This pinion sits on the end of a conveyor motor's shaft and drives the first wheel of an oil-filled gearbox, at up to 1,500 rpm and 10 Nm, either way round. The wheel has 64 teeth of module 1 with a 15 degree left-hand helix, its axis is 45.03 mm away, and its rim lies 1 to 11 mm in front of the shaft's shoulder; the shaft is 12 mm, ground 0.02 mm over size for a press fit, with a round-ended 4 x 4 x 10 mm key that stands 1.5 mm out and a circlip groove that begins 11 mm from the shoulder; when a fitter swaps the motor, the pinion has to pass a 30 mm hole. Tooth flanks cannot be ground, and 5,000 pinions are needed a year.

With module 1 at 45.03 mm, the pair has 2 x 45.03 x cos 15 = 87 teeth, which leaves 23 for the pinion, with a right-hand helix. That is enough to avoid undercut without a profile shift. Over the tips it measures 25.8 mm and passes the 30 mm hole with 2.1 mm all round.

This is the fastest mesh, and the flanks stay as hobbed. The steel is therefore 31CrMoV9, nitrided: it gets hard without a quench, so the teeth distort little.

The width of 11 mm fills the seat from shoulder to circlip and covers the wheel's whole rim. Between the keyway's corners and the tooth roots 2.6 mm of steel remains. The key has 6 mm of straight flank, so 10 Nm / 6 mm over 6 x 1.5 mm presses with 185 MPa, less what the press fit carries.

The part in build123d (millimetres):

```python
"""Motor pinion. The end at z = 0 faces the circlip, the one at z = 11 the shaft's shoulder."""

import math
from collections import namedtuple
from build123d import *

UP = (Align.CENTER, Align.CENTER, Align.MIN)
BREAK = 0.5  # chamfer on turned edges


def polar(radius, angle, centre=(0, 0)):
    return centre[0] + radius * math.cos(math.radians(angle)), centre[1] + radius * math.sin(math.radians(angle))


Key = namedtuple("Key", "seat width height length in_shaft in_hub x form", defaults=["A"])  # DIN 6885, A with round ends and B with square ones
PINION_KEY = Key(12, 4, 4, 10, 2.5, 1.8, 63.5)
HELIX, PRESSURE_ANGLE, BACKLASH = 15, 20, 0.08  # backlash of each gear
Gear = namedtuple("Gear", "module teeth shift hand x width")
MOTOR_PINION = Gear(1, 23, 0, 1, 58, 11)
Hub = namedtuple("Hub", "d front rear")  # how far it stands out of the toothed rim
NO_HUB = Hub(20, 0, 0)


def pitch_radius(gear):
    return gear.module * gear.teeth / math.cos(math.radians(HELIX)) / 2


def tip_radius(gear):
    return pitch_radius(gear) + gear.module * (1 + gear.shift)


def twist(gear):
    """Degrees that the teeth turn in a millimetre of width."""
    return gear.hand * math.degrees(math.tan(math.radians(HELIX)) / pitch_radius(gear))


def teeth(gear):
    """The helical involute rim as a full disc, with a tooth on +X at z = 0."""
    radius, tip = pitch_radius(gear), tip_radius(gear)
    pressure = math.atan(math.tan(math.radians(PRESSURE_ANGLE)) / math.cos(math.radians(HELIX)))
    base, root, step = radius * math.cos(pressure), tip - 2.25 * gear.module, 360 / gear.teeth
    at_pitch = (math.pi / 2 + 2 * gear.shift * math.tan(math.radians(PRESSURE_ANGLE))) / gear.teeth - BACKLASH / radius / 2
    flank = []
    for share in (0, 0.15, 0.4, 0.7, 1):
        r = max(base, root) + share * (tip - max(base, root))
        roll = math.acos(base / r)
        flank.append((r if share else root, math.degrees(at_pitch + math.tan(pressure) - pressure - math.tan(roll) + roll)))
    with BuildLine() as tooth:
        rising = Spline(*[polar(r, -half) for r, half in flank])
        falling = Spline(*[polar(r, half) for r, half in flank])
        Line(rising @ 1, falling @ 1)
        Line(falling @ 0, polar(root, step - flank[0][1]))
    section = Face(Wire([edge.rotate(Axis.Z, k * step) for k in range(gear.teeth) for edge in tooth.edges()]))
    return Solid.extrude_linear_with_rotation(section, (0, 0, 0), (0, 0, gear.width), twist(gear) * gear.width)


gear = MOTOR_PINION
hub = NO_HUB
key = PINION_KEY

with BuildPart() as body:
    add(teeth(gear))
    with Locations((0, 0, -hub.front)):
        Cylinder(hub.d / 2, hub.front + gear.width + hub.rear, align=UP)
    with BuildSketch(Plane.XY.offset(-hub.front)):
        Circle(key.seat / 2)
        Rectangle(key.seat / 2 + key.in_hub, key.width, align=(Align.MIN, Align.CENTER))
    extrude(amount=hub.front + gear.width + hub.rear, mode=Mode.SUBTRACT)
    with Locations(Plane.XY.offset(-hub.front), Plane.XY.offset(gear.width + hub.rear).reverse()):
        Cone(key.seat / 2 + BREAK, key.seat / 2 - BREAK, 2 * BREAK, align=UP, mode=Mode.SUBTRACT)

result = body.part
```
